This body carries everything inside a 3U rack controller; 150 a year. Datum (mm): x back from the front panel's rear face, y to the operator's left of its middle, z up from its lower edge.

The front panel's M4 studs are at y ±217.5, z 25/107.5, in a 450 wide rack opening. The cover lies at z 127, with 6-32 screws at x 20/246.5, y ±201.5; its lip hangs at x 3–4.5. The rear panel seats at x 265, with 6-32 screws at (±201.5,22/104) and (0,12.5); its top lip spans y ±192.

From below, 6-32 screws hold standoffs at (94,-69.5), (210,-64.5), (94,44), (171,68) and x 56.5/235, y 138.5/152/192.5, earth lugs at (56.5/235,-192.5) and a transformer at (159.5,-137.5). Their heads stay above z 0. A trimmer is reached at (192,173).

The studs alone hold 4 kg, centred 140 back, at 3 g.

One piece of 1.5 mm 5052-H32, laser-cut and folded with ten bends, makes floor, sides, lips and ears without welding or special tools.

The ears reach y ±222, 444 mm across, inside the 450 mm opening. Under 118 N at 140 mm, each upper stud pulls 16.5 N·m/0.0825 m/2 = 100 N. With 8.25 mm of lever on a 20 mm strip, that is 110 MPa, below a yield of about 190. The ear holes are 5.5 mm for the M4 studs.

Top and rear lips are 16 mm wide, with 4.75 mm holes for clinch nuts, since 1.5 mm sheet holds little thread. The top lips start at x 7.5, behind the cover's lip, and stop at y ±194, 2 mm clear of the rear panel's lip. The floor's underside is at z 4, which leaves room for screw heads, and an 8 mm lip stiffens its front edge. Floor screws get 4 mm holes and the trimmer 4.5; four more 4.5 mm holes stay empty.

The model, in FreeCAD:

```python
"""Chassis."""

import FreeCAD as App
import Part
from FreeCAD import Vector

EAR_STUDS = [(s * 217.5, v) for s in (-1, 1) for v in (25, 107.5)]
T, BEND_R = 1.5, 1.5
HALF_W, DEPTH, FLOOR_Z, TOP_Z = 210, 265, 4, 127  # outer faces of the chassis
LIP, LIP_INSET = 16, 8.5  # inward lips, and their screws from the outer face
FLOOR_LIP = 8
FRONT_GAP = 3
FOLD_X = (7.5, 259)  # the side folds end here, at the corner reliefs
WING_Z = (10, 121.5)  # ears and rear lips of the sides
EAR_Y, FRONT_LIP_Y, REAR_LIP_Y = 222, 206, 192
COVER_SCREWS = [(x, s * (HALF_W - LIP_INSET)) for x in (20, 246.5) for s in (-1, 1)] + [(255.5, 0)]
REAR_SCREWS = [(s * (HALF_W - LIP_INSET), z) for s in (-1, 1) for z in (22, 104)] + [(0, FLOOR_Z + LIP_INSET)]
POST_X = (56.5, 235)
LOGIC_POSTS = [(94, -69.5), (210, -64.5), (94, 44), (171, 68)] + [(x, 138.5) for x in POST_X]
GAUGE_POSTS = [(x, y) for x in POST_X for y in (152, 192.5)]
FLOOR_POSTS = LOGIC_POSTS + GAUGE_POSTS
EARTHS = [(x, -192.5) for x in POST_X]  # bonds of the front and rear panels
TRANSFORMER = (159.5, -137.5)
SPARE_HOLES, SPARE_D = [(x, y) for x in (81, 219) for y in (151, 196.5)] + [(192, 173)], 4.5  # the last reaches the heater's trimmer
SCREW_HOLE = 4
CLINCH_D = 4.75
EAR_HOLE = 5.5
X, Y, Z = Vector(1, 0, 0), Vector(0, 1, 0), Vector(0, 0, 1)


def folded(axis, *corners):
    """Section of bent sheet, from the corners of its middle line; the square bends run along axis."""
    r = BEND_R + T / 2
    skins, starts, ends = [], [], []
    for h in (-T / 2, T / 2):  # the two skins of the sheet
        u = (corners[1] - corners[0]).normalize()
        start = corners[0] + axis.cross(u) * h
        starts.append(start)
        skin = []
        for before, corner, after in zip(corners, corners[1:], corners[2:]):
            u = (corner - before).normalize()
            v = (after - corner).normalize()
            centre = corner + (v - u) * r
            p1 = corner - u * r + axis.cross(u) * h
            p2 = corner + v * r + axis.cross(v) * h
            middle = centre + (u - v).normalize() * (p1 - centre).Length
            skin += [Part.LineSegment(start, p1).toShape(), Part.Arc(p1, middle, p2).toShape()]
            start = p2
        u = (corners[-1] - corners[-2]).normalize()
        end = corners[-1] + axis.cross(u) * h
        skin.append(Part.LineSegment(start, end).toShape())
        ends.append(end)
        skins.append(skin)
    first, second = skins
    edges = first + [Part.LineSegment(*ends).toShape()] + second[::-1] + [Part.LineSegment(*starts).toShape()]
    return Part.Face(Part.Wire(edges))


wall, floor, top, back = HALF_W - T / 2, FLOOR_Z + T / 2, TOP_Z - T / 2, DEPTH - T / 2

# floor, sides and top lips
section = [(LIP - HALF_W, top), (-wall, top), (-wall, floor), (wall, floor), (wall, top), (HALF_W - LIP, top)]
body = folded(X, *[Vector(FOLD_X[0], y, z) for y, z in section]).extrude(X * (FOLD_X[1] - FOLD_X[0]))

sheets = []
for s in (-1, 1):  # ears and rear lips
    section = [(T / 2, s * EAR_Y), (T / 2, s * wall), (back, s * wall), (back, s * (HALF_W - LIP))]
    sheets.append(folded(Z, *[Vector(x, y, WING_Z[0]) for x, y in section]).extrude(Z * (WING_Z[1] - WING_Z[0])))
for x, height, reach in ((FRONT_GAP + T / 2, FLOOR_LIP, FRONT_LIP_Y), (back, LIP, REAR_LIP_Y)):  # the floor's lips
    section = [(x, FLOOR_Z + height), (x, floor), (DEPTH / 2, floor)]
    sheets.append(folded(Y, *[Vector(u, -reach, v) for u, v in section]).extrude(Y * (2 * reach)))
body = body.multiFuse(sheets).removeSplitter()

holes = []
for points, axis, d in (
    ([Vector(x, y, FLOOR_Z) for x, y in [*FLOOR_POSTS, *EARTHS, TRANSFORMER]], Z, SCREW_HOLE),
    ([Vector(x, y, FLOOR_Z) for x, y in SPARE_HOLES], Z, SPARE_D),
    ([Vector(x, y, TOP_Z - T) for x, y in COVER_SCREWS[:4]], Z, CLINCH_D),
    ([Vector(DEPTH - T, y, z) for y, z in REAR_SCREWS], X, CLINCH_D),
    ([Vector(0, y, z) for y, z in EAR_STUDS], X, EAR_HOLE),
):
    holes += [Part.makeCylinder(d / 2, T, point, axis) for point in points]

result = body.cut(holes)
Part.show(result)
```
